This housing joins a robot's bending wrist axis to its tool axis. Datum: where they cross; x forward, y left.

- It swings ±125° round a neck of radius 62, with end faces at y = ±55.
- Left: gear unit, body 170 reaching in to y = 60, flange seated at y = 100, twelve M8 on 190.
- Right: ball bearing 60 x 78 x 10, y = -64 to -74.
- Front: gear unit, flange at x = 160, pilot 140 reaching back to x = 134, twelve M8 on 190.
- Belt pulleys at x = 0 and 100, y = -88 to -107. The second runs in a cartridge: spigot 40, seat y = -55, four M5 on 50. It drives the front unit by bevel gears meeting at x = 100.
- Belt tensioner: M6 screw at x = 52, z = 33. Zeroing cartridge: M8, seat y = -73.5, facing a notch in the neck at x = 28.1, z = -44.9.

The front unit's oil must stay off the belt. The housing carries 210 kg and 3 kN m peak, warm in service. 1,500 yearly.

Everything here is carried by the joints behind it, so it is A356 aluminium. It is sand-cast, with one core between the cheeks and one for the front gear unit.

Two cheeks hold the neck from both sides, which spares the left gear unit from taking all the tilt. They stand 118 mm apart, 4 mm clear of the neck on each side.

Twelve M8 screws at about 25 kN, on a radius of 95 mm with friction 0.15, hold 4.3 kN m, more than the peak. Their threads are 18 mm deep, for the soft metal.

The right cheek is an oval box. Its belt pocket is 110 mm wide, with a floor at y = -73.5 and an open side for a cover at y = -113. The floor and the sealed cartridge keep the belt dry.

Aluminium grows more than steel when warm, so the bearing's seat is bored 0.05 mm under size. At the front, an O-ring groove inside the ring of screws keeps the oil in.

Two of the twelve front threads, at y = -92 and z = ±25, point at the belt pocket. With its round end centred on the pulley, the pocket would reach x = 155, break into them and leave only 9 mm of full thread instead of 14. So the round end is centred at x = 83 and stops at x = 138. That keeps all twelve blind, with 7.9 mm of metal between these two holes and the pocket, and leaves 3.7 mm of room in front of the pulley.

CAD program (CadQuery, mm):

```python
"""Swing housing."""

import math
import cadquery as cq


def on_x(x, y=0, z=0, way=1):
    """A face that looks along x (way 1) or against it (way -1); on_y likewise."""
    return cq.Plane(origin=(x, y, z), xDir=(0, 0, 1), normal=(way, 0, 0))


def on_y(y, x=0, z=0, way=1):
    return cq.Plane(origin=(x, y, z), xDir=(1, 0, 0), normal=(0, way, 0))


def polar(radius, angle):
    return radius * math.cos(math.radians(angle)), radius * math.sin(math.radians(angle))


def ring(circle, count, start=0):
    return tuple(polar(circle / 2, start + 360 * k / count) for k in range(count))


DRILL_POINT = 140
PITCH = {5: 0.8, 6: 1, 8: 1.25}  # ISO 261 coarse
TAP_DRILL = {5: 4.2, 6: 5, 8: 6.8}
LEAD_IN = 1
CLOSE_PLAY = 0.03  # comes off the spigot
HAND_LENGTH = 215
FLANGE_D = 208
CASE_SPOTS = ring(190, 12, 15)
A5_FLANGE, A5_BODY_D, A5_OUT = 16, 170, 61
A6_OUT, A6_PILOT, A6_BACK = 37, 140, 26
DRAFT = 2
CHEEK_WAY = 73
BEARING_BORE, BEARING_D, BEARING_WIDTH = 60, 78, 10  # 6812
CHEEK_SEAT = BEARING_D - 0.05
CORD, GROOVE_WIDTH, GROOVE_DEPTH = 2, 3, 1.5  # O-rings, squeezed by a quarter
SWING_RING = 148
NECK_HALF = 55
TRANSFER_X = 100
ROLLER_AT = (TRANSFER_X / 2, 33)
ROLLER_THROW = 2
CARTRIDGE_SPIGOT = 40
CARTRIDGE_COLLAR = 74
CHEEK_INSIDE, ROUND_CHEEK_R, OVAL_CHEEK, SWING_CARTRIDGE_SEAT = 59, 119, -113, 50
TOOL_FLANGE = 18
A6_X = HAND_LENGTH - TOOL_FLANGE - A6_OUT
A6_FACE = on_x(A6_X)
OVAL = (-6, 88, 98, 72)
OVAL_SPOTS = tuple((x, side * z) for x, z in ((-70, 38), (0, 72), (72, 61), (138, 48)) for side in (1, -1))
ROUND_CHEEK = NECK_HALF + A5_OUT - A5_FLANGE
A5_SEAT = on_y(ROUND_CHEEK)
SWING_FLANGE = 18  # covers the ends of the front holes
BELT_POCKET, BELT_POCKET_FLOOR, BELT_POCKET_END = 110, -73.5, 138  # its round end stops short of the front holes
SWING_ZERO = polar(53, -58)  # in the floor of the pocket
SWING_NOSE = ((68, 4), (100, 50), (130, 88), (149, 106))  # between the cheeks; its middle face carries a buffer for the neck


def turned(*profile, at):
    """A body of revolution about the z of at, from its (radius, z) corners."""
    body = cq.Workplane("XZ").polyline(profile).close().revolve(360, (0, 0, 0), (0, 1, 0))
    return cq.Workplane(obj=body.val().moved(at.location))


def pear(face, a, ra, b, rb):
    """Two circles, centred at a and b on the x of the face, and the tangents between them."""
    open_by = math.degrees(math.acos((ra - rb) / (b - a)))
    ax, ay = polar(ra, open_by)
    bx, by = polar(rb, open_by)
    return (
        cq.Workplane(face)
        .moveTo(a + ax, ay)
        .threePointArc((a - ra, 0), (a + ax, -ay))
        .lineTo(b + bx, -by)
        .threePointArc((b + rb, 0), (b + bx, by))
        .close()
    )


def bore(face, d, depth, lead=LEAD_IN):
    """The tool for a flat-bottomed bore with a lead-in."""
    mouth = ((d / 2, -lead), (d / 2 + lead, 0)) if lead else ((d / 2, 0),)
    return turned((0, -depth), (d / 2, -depth), *mouth, (0, 0), at=face)


def tapped(face, spots, d, depth, through=False):
    """The tools for tapped holes. A blind one's drill goes three pitches further and ends in its point."""
    r = d / 2
    profile = [(0, 0), (r, 0), (r, -depth)]
    if through:
        profile.append((0, -depth))
    else:
        r = TAP_DRILL[d] / 2
        end = depth + 3 * PITCH[d]
        point = r / math.tan(math.radians(DRILL_POINT / 2))
        profile += [(r, -depth), (r, -end), (0, -end - point)]
    tool = turned(*profile, at=cq.Plane.XY()).val()
    return cq.Workplane().newObject([tool.moved(face.location * cq.Location((x, y, 0))) for x, y in spots])


def swing_block():
    """The swing housing without the gap between its cheeks."""
    rim = FLANGE_D / 2
    a, ra, b, rb = OVAL
    round_cheek = pear(on_y(0), 0, ROUND_CHEEK_R + 2, 110, 94).extrude(ROUND_CHEEK, taper=DRAFT)
    round_cheek = round_cheek.intersect(
        turned((0, -130), (170, -130), (170, 40), (rim + 12, 118), (rim - 6, 150), (0, 150), at=on_x(0))
    )
    oval_cheek = pear(on_y(0, way=-1), a, ra + 4, b, rb + 4).extrude(-OVAL_CHEEK, taper=DRAFT)
    front = turned(
        (0, 70), (72, 70), (80, 124), (rim, A6_X - SWING_FLANGE), (rim, A6_X + 20), (0, A6_X + 20), at=on_x(0)
    )
    block = round_cheek.union(oval_cheek).union(front)
    for face in (A6_FACE, A5_SEAT):
        block = block.cut(cq.Workplane(face).circle(250).extrude(40))
    return block


def swing_gap():
    """Room for the neck as the housing swings 125 degrees each way."""
    nose = [*SWING_NOSE, (SWING_NOSE[-1][0], 150), (-160, 150)]
    return (
        cq.Workplane("XZ")
        .polyline(nose + [(x, -z) for x, z in nose[::-1]])
        .close()
        .extrude(CHEEK_INSIDE, both=True)
        .cut(turned((0, -70), (35, -70), (35, -48), (30, -32), (0, -32), at=on_y(0, TRANSFER_X)))
    )


part = swing_block().cut(swing_gap())
part = part.cut(bore(A5_SEAT, A5_BODY_D + CLOSE_PLAY, 45))
part = part.cut(bore(A6_FACE, A6_PILOT, A6_BACK + 0.5))
part = part.cut(bore(A6_FACE, 42, A6_X - TRANSFER_X, 0))

pocket_run = BELT_POCKET_END - BELT_POCKET / 2  # from the first pulley to the centre of the round end
part = part.cut(
    cq.Workplane(on_y(BELT_POCKET_FLOOR, pocket_run / 2, way=-1))
    .slot2D(pocket_run + BELT_POCKET, BELT_POCKET)
    .extrude(50)
)

pocket_floor = on_y(BELT_POCKET_FLOOR, way=-1)
cartridge_face = on_y(-NECK_HALF, TRANSFER_X, way=-1)
part = part.cut(bore(pocket_floor, CHEEK_SEAT, -BELT_POCKET_FLOOR - CARTRIDGE_COLLAR + BEARING_WIDTH, 0.5))
part = part.cut(bore(pocket_floor, CHEEK_WAY, 20, 0))
part = part.cut(
    bore(on_y(BELT_POCKET_FLOOR, TRANSFER_X, way=-1), BEARING_BORE + 0.5, -BELT_POCKET_FLOOR - NECK_HALF, 0)
)
part = part.cut(bore(cartridge_face, CARTRIDGE_SPIGOT, SWING_CARTRIDGE_SEAT, 0.5))

# Groove in the face for an O-ring
part = part.cut(
    cq.Workplane(A6_FACE)
    .circle((SWING_RING + CORD + GROOVE_WIDTH) / 2)
    .circle((SWING_RING + CORD - GROOVE_WIDTH) / 2)
    .extrude(-GROOVE_DEPTH)
)

floor_depth = -BELT_POCKET_FLOOR - CHEEK_INSIDE
roller_thread = (ROLLER_AT[0] + ROLLER_THROW, ROLLER_AT[1])
part = part.cut(tapped(A5_SEAT, CASE_SPOTS, 8, 18))
part = part.cut(tapped(A6_FACE, CASE_SPOTS, 8, 14))
part = part.cut(tapped(on_y(OVAL_CHEEK, way=-1), OVAL_SPOTS, 6, 13))
part = part.cut(tapped(cartridge_face, ring(50, 4, 45), 5, 14))
part = part.cut(tapped(pocket_floor, [roller_thread], 6, floor_depth, through=True))
part = part.cut(tapped(pocket_floor, [SWING_ZERO], 8, floor_depth, through=True))

result = part
```
